- Inner part of a small VTOL aircraft's left wing; also holds a rotor boom and a landing leg.
- Datum: x from centreline, y aft of the leading edge, z above ground; mm.
- Body wall at x 57, end rib at x 155. NACA 4412, 2.5° nose-up, leading edge z 62, chord 140 tapering to 134.
- Spars pass through: 8 mm at y 34, z 68.3; 4 mm at y 78, z 66.3.
- Boom: 8 mm tube along y at x 137, z 60, with an upright 2 mm pin hole at y 66.
- Leg: flange 30 × 56 on z 55, y 40–96; M3 screws at x 126 and 148, y 66.
- Motor controller 10 × 26 × 4.5, tied below z 54.5 at x 134, y 131.
- Leads arrive at y 34 below z 63: a 10.2 × 5.2 plug beside two 1.8 cores.
- Loads: 7.4 N up on the boom at y −89 and 175; 23 N up the leg.
- 100 a year.

Boom, leg and spars all meet here, so this shell gets a 0.8 mm skin, with webs and a sleeve round each spar. It is PLA, printed standing on its 1 mm inboard wall, with supports under the ends of the boom's fairing.

The fairing grips the boom from y −16 to 150. That length turns the front rotor's moment, 7.4 N × 73 mm, into small side forces. The boom's bore lies flat in the printer, so it has a clipped teardrop roof. A 2.1 mm hole takes the pin that fixes the boom's angle.

The spars pass just above the boom. Small windows between them let glue join tube to tube, so the rotor loads need not cross the skin. The leg sits on a flat pad, over a gabled block that takes two M3 inserts. A groove 12.4 mm wide leads the wires out to x 126, and a flat at z 54.5 seats the controller, with slots for a tie.

CAD program (build123d, mm):

```python
"""Left wing root."""

import math
from functools import cache
from build123d import *

GLUE = 0.1  # bond line between printed faces
PLAY = 0.2  # a printed bore is this much wider than what is glued in it
LEAD_IN = 0.4  # chamfer on tubes and at the mouths of their bores
SKIN = 0.38
STOUT_SKIN = 0.8  # the wing roots, which carry booms and legs
RIB = 1.0  # end wall that a shell is printed on
INSERT_D = 4
INSERT_L = 4
LE_Z, INCIDENCE, TE_THICK = 62, 2.5, 0.9
THICK, CAMBER = 0.12, 0.04  # NACA 4412
CENTRE_CHORD, OUTER_CHORD = 143, 123
STUB_X, PANEL_X, TIP_X = 57, 157, 348
WEBS = (16, 56, 78, 96)
ROOT_VENTS = ((108, 61),)
SPAR_Y, SPAR_Z, SPAR_D = 34, 68.3, 8
REAR_SPAR_Y = 78
REAR_SPAR_Z = 66.3
REAR_SPAR_D = 4
GROOVE_W = 12.4
GROOVE_Z = 63
GROOVE_X = (49, 126)
ROOT_RIB = 2
BOOM_X, BOOM_Z, BOOM_D, BOOM_Y = 137, 60, 8, (-99, 310)
DOWEL_L = 12
DOWEL_HOLE = 2.1
COLLAR_Y, COLLAR_D, COLLAR_TIP_D = (-16, -8, 8), 15, 11
NACELLE_ROWS = [(1, 7, 53, 67), (14, 11, 52, 68), (40, 13, 51, 68), (90, 13, 51, 67), (125, 10, 53, 67), (150, 6, 54, 66)]  # y, half width, bottom, top
ESC_PAD_Y, ESC_PAD_Z = 114, 54.5
SEAT_W = 30
SEAT_Y = (40, 96)
SEAT_Z = 55
LEG_SCREW_X = 11
LEG_SCREW_Y = 66
LIFT_ESC = (10, 26, 4.5)
REAR_ESC_AT = (134, 131)
TIE_W = 2.5
TIE_T = 0.9
NACELLE_TIES = ((124, 10.3, 7.1), (140, 8.2, 6.7))  # y, half width and height of the fairing; they hold a rear controller
X, Y, Z = Vector(1, 0, 0), Vector(0, 1, 0), Vector(0, 0, 1)
CUT = Mode.SUBTRACT
FAR = 600


def block(x=(-FAR, FAR), y=(-FAR, FAR), z=(-FAR, FAR)):
    """A box between limits; an axis that is left out is unbounded."""
    return Solid.make_box(*(abs(b - a) for a, b in (x, y, z)), Plane((min(x), min(y), min(z))))


def about(centre, width):
    return centre - width / 2, centre + width / 2


def rod(start, end, d):
    way = Vector(end) - Vector(start)
    return Solid.make_cylinder(d / 2, way.length, Plane(start, z_dir=way))


def spanwise(x, y, z, d):
    return rod((x[0], y, z), (x[1], y, z), d)


def upright(x, y, z, d):
    return rod((x, y, z[0]), (x, y, z[1]), d)


def lead_in(mouth, way, d, size=LEAD_IN):
    """The countersink at the mouth of a bore that runs in that way."""
    past = 0.2
    return Solid.make_cone(d / 2 + size + past, d / 2 - past, size + 2 * past, Plane(Vector(mouth) - way * past, z_dir=way))


def lying_bore(x, y, z, d, up):
    """A bore along y with a clipped teardrop roof toward up (1 or -1 along x), so that it prints without support."""
    r = d / 2
    side, top = r / math.sqrt(2), r + 0.5
    with BuildPart() as bore:
        with BuildSketch(Plane.XZ.offset(-y[0])), Locations((x, z)):
            Circle(r)
            Polygon(*[(up * u, up * v) for u, v in ((0, 0), (side, -side), (top, top - 2 * side), (top, 2 * side - top), (side, side))], align=None)
        extrude(amount=y[0] - y[1])
    return bore.part


def gabled(x, y, z):
    """A bulkhead in a hollow panel; its inboard face is a gable with the ridge at z, so that it prints without support."""
    (x0, x1), reach = x, 12
    corners = [(x0, z), (x0 - reach, z - reach), (x1, z - reach), (x1, z + reach), (x0 - reach, z + reach)]
    return Solid.extrude(Face(Wire.make_polygon([(u, y[0], v) for u, v in corners])), Y * (y[1] - y[0]))


def even(rows, count):
    """Rows at even steps, on curves that pass through the given rows and never overshoot them."""
    steps = [math.hypot(b[0] - a[0], max(abs(v - u) for u, v in zip(a[1:], b[1:]))) for a, b in zip(rows, rows[1:])]
    rates = [[(v - u) / h for u, v in zip(a, b)] for a, b, h in zip(rows, rows[1:], steps)]
    slopes = [rates[0], *([2 * p * q / (p + q) if p * q > 0 else 0 for p, q in zip(a, b)] for a, b in zip(rates, rates[1:])), rates[-1]]
    out = []
    for i in range(count):
        s, k = i * sum(steps) / (count - 1), 0
        while k < len(steps) - 1 and s > steps[k]:
            s, k = s - steps[k], k + 1
        t, h = s / steps[k], steps[k]
        out.append([(1 + 2 * t) * (1 - t) ** 2 * a + t * (1 - t) ** 2 * h * p + t * t * (3 - 2 * t) * b + t * t * (t - 1) * h * q
                    for a, b, p, q in zip(rows[k], rows[k + 1], slopes[k], slopes[k + 1])])
    return out


def foil(x, front, back, height, thick, camber=0, wall=0, swell=(1, 1)):
    """A NACA four-digit section at x over the chord line height(y). With wall: the room inside that skin."""
    chord = back - front

    def half(u):
        return 5 * thick * chord * (0.2969 * u ** 0.5 - 0.126 * u - 0.3516 * u ** 2 + 0.2843 * u ** 3 - 0.1036 * u ** 4) + TE_THICK / 2 * u

    def point(s):
        u = s * s
        arch = camber * chord * (1 - ((u - 0.4) / (0.4 if u < 0.4 else 0.6)) ** 2)
        mean, lean = sum(swell) / 2, (swell[0] - swell[1]) / 2 * math.tanh(4 * s)
        return Vector(x, front + u * chord, height(front + u * chord) + arch + math.copysign(half(u), s) * (1 + (mean + lean - 1) * (1 - u ** 4)))

    end = 1.0
    while wall and (point(end) - point(-end)).length < 2 * wall + 1.3:
        end -= 0.001
    places = [end * k / 10 for k in range(-10, 11)]
    points = [point(s) + (point(s + 0.001) - point(s - 0.001)).normalized().cross(X) * wall for s in places]
    return Wire([Edge.make_spline(points, parameters=list(range(21))), Edge.make_line(points[-1], points[0])])


def chord_at(x):
    return CENTRE_CHORD + (OUTER_CHORD - CENTRE_CHORD) * x / TIP_X


def wing_section(x, front, back, rise=0, wall=0, swell=(1, 1)):
    return foil(x, front, back, lambda y: LE_Z + rise - y * math.tan(math.radians(INCIDENCE)), THICK, CAMBER, wall, swell)


def wing_body(x0, x1, wall=0):
    return Solid.make_loft([wing_section(x, 0, chord_at(x), wall=wall) for x in (x0, x1)], ruled=True)


def oval(y, half, z0, z1, above=2, below=2, x=0):
    """A section across the boom's fairing; a fullness of 2 is an ellipse."""
    points = []
    for k in range(24):
        across, up = math.sin(k * math.pi / 12), math.cos(k * math.pi / 12)
        n = above if up > 0 else below
        reach = (abs(across) ** n + abs(up) ** n) ** (-1 / n)
        points.append((x + half * across * reach, y, (z0 + z1) / 2 + (z1 - z0) / 2 * up * reach))
    return Wire([Edge.make_spline(points, periodic=True, parameters=list(range(25)))])


def webs(places, x=(-FAR, FAR), wall=SKIN):
    return [block(x, about(y, wall)) for y in places]


def sleeve(end, y, z, d, wall=SKIN):
    """The wall round a spar, filled up to the upper skin."""
    return [spanwise((0, end), y, z, d + PLAY + 2 * wall), block((0, end), about(y, 0.8 * d + wall), (z, FAR))]


def vents(x, places):
    """Holes in an end wall that let the cells behind it breathe."""
    return [spanwise((x - 1, x + RIB + GLUE), y, z, 2) for y, z in places]


ROOT_X = (STUB_X + GLUE, PANEL_X - ROOT_RIB - 2 * GLUE)
SPARS = ((SPAR_Y, SPAR_Z, SPAR_D), (REAR_SPAR_Y, REAR_SPAR_Z, REAR_SPAR_D))


@cache
def make_left_wing_root():
    with BuildPart() as room:
        add(wing_body(ROOT_X[0] + RIB, ROOT_X[1] + 1, STOUT_SKIN))
        add(webs((SPAR_Y, *WEBS), wall=STOUT_SKIN), mode=CUT)
        add([*sleeve(FAR, SPAR_Y, SPAR_Z, SPAR_D, STOUT_SKIN), *sleeve(FAR, REAR_SPAR_Y, REAR_SPAR_Z, REAR_SPAR_D, STOUT_SKIN)], mode=CUT)
        add(block((0, GROOVE_X[1] + RIB), about(SPAR_Y, GROOVE_W + 2 * STOUT_SKIN), (0, GROOVE_Z + STOUT_SKIN)), mode=CUT)
        add(gabled(about(BOOM_X, SEAT_W), about(LEG_SCREW_Y, 2 * INSERT_D), GROOVE_Z + 1), mode=CUT)  # takes the leg's inserts
        with BuildSketch(Plane.XZ):  # the boom's sleeve, with flanks that print without support
            Polygon((BOOM_X - 13, SEAT_Z - 1), (BOOM_X + 13, SEAT_Z - 1), (BOOM_X, SEAT_Z + 12), align=None)
        extrude(amount=FAR, both=True, mode=CUT)
    with BuildPart() as collar:
        with BuildSketch(Plane.XY.offset(BOOM_Z)):
            radii = (0, COLLAR_TIP_D / 2, COLLAR_D / 2, COLLAR_D / 2, 0)
            Polygon(*[(BOOM_X + r, y) for r, y in zip(radii, (COLLAR_Y[0], *COLLAR_Y, COLLAR_Y[-1]))], align=None)
        revolve(axis=Axis((BOOM_X, 0, BOOM_Z), Y))
    with BuildPart() as fairing:
        add(Solid.make_loft([oval(*row, x=BOOM_X) for row in even(NACELLE_ROWS, 12)]))
        add(collar.part)
        add([block(y=SEAT_Y, z=(0, SEAT_Z)), block(y=(ESC_PAD_Y, FAR), z=(0, ESC_PAD_Z))], mode=CUT)
        with BuildSketch(Plane.XY.offset(SEAT_Z)):  # the leg's seat
            with Locations((BOOM_X, sum(SEAT_Y) / 2)):
                RectangleRounded(SEAT_W, SEAT_Y[1] - SEAT_Y[0], 5)
        extrude(amount=2.5, taper=-45)
    with BuildPart() as root:
        add(wing_body(*ROOT_X))
        add(fairing.part)
        add(room.part, mode=CUT)
        add(lying_bore(BOOM_X, BOOM_Y, BOOM_Z, BOOM_D + PLAY, 1), mode=CUT)
        add([spanwise((0, FAR), y, z, d + PLAY) for y, z, d in SPARS], mode=CUT)
        add([lead_in((BOOM_X, COLLAR_Y[0], BOOM_Z), Y, BOOM_D + PLAY), *[lead_in((ROOT_X[0], y, z), X, d + PLAY) for y, z, d in SPARS]], mode=CUT)
        add(upright(BOOM_X, LEG_SCREW_Y, (SEAT_Z, SEAT_Z + DOWEL_L + PLAY), DOWEL_HOLE), mode=CUT)
        add(round_boom(1, NACELLE_TIES[0][0]) * band(nacelle_bundle(NACELLE_TIES[0]), TIE_T + 0.6, TIE_W + 0.6), mode=CUT)  # slots for a tie
        add([block(about(BOOM_X, 5.6), about(y, w), (BOOM_Z, z)) for y, z, w in ((SPAR_Y, SPAR_Z, 5.6), (REAR_SPAR_Y, REAR_SPAR_Z, 3.6))], mode=CUT)  # glue joins spars and boom here
        add([block((0, GROOVE_X[1]), about(SPAR_Y, GROOVE_W), (0, GROOVE_Z)), *vents(ROOT_X[0], ROOT_VENTS)], mode=CUT)
        add([upright(x, LEG_SCREW_Y, (SEAT_Z, SEAT_Z + INSERT_L + 1.5), INSERT_D) for x in about(BOOM_X, 2 * LEG_SCREW_X)], mode=CUT)
    return root.part


def taut(circles, grow):
    """The face inside a string drawn round circles (x, y, radius), listed anticlockwise."""
    spots = [(Vector(x, y), r + grow) for x, y, r in circles]
    pairs = list(zip(spots, spots[1:] + spots[:1]))
    outward = [(b - a).normalized().rotate(Axis.Z, -math.degrees(math.acos((p - q) / (b - a).length))) for (a, p), (b, q) in pairs]
    edges = []
    for ((a, p), (b, q)), before, after in zip(pairs, outward[-1:] + outward, outward):
        edges += [Edge.make_tangent_arc(a + before * p, Z.cross(before), a + after * p), Edge.make_line(a + after * p, b + after * q)]
    return Face(Wire(edges))


def band(circles, thick, width):
    """A strap drawn tight round circles."""
    with BuildPart() as strap:
        with BuildSketch():
            add(taut(circles, thick))
            add(taut(circles, 0.02), mode=CUT)
        extrude(amount=width / 2, both=True)
    return strap.part


def nacelle_bundle(station):
    """A boom's fairing, and the rear controller under it."""
    _, half, high = station
    under = [(x, ESC_PAD_Z - BOOM_Z - LIFT_ESC[2] + 1, 1) for x in about(BOOM_X - REAR_ESC_AT[0], LIFT_ESC[0] - 2)]
    return [(half - high, 0, high), (high - half, 0, high), *under]


def round_boom(side, y):
    """A frame on a boom whose x points inboard and whose y points up."""
    return Plane((side * BOOM_X, y, BOOM_Z), -X * side, Y * side).location


result = make_left_wing_root()
```
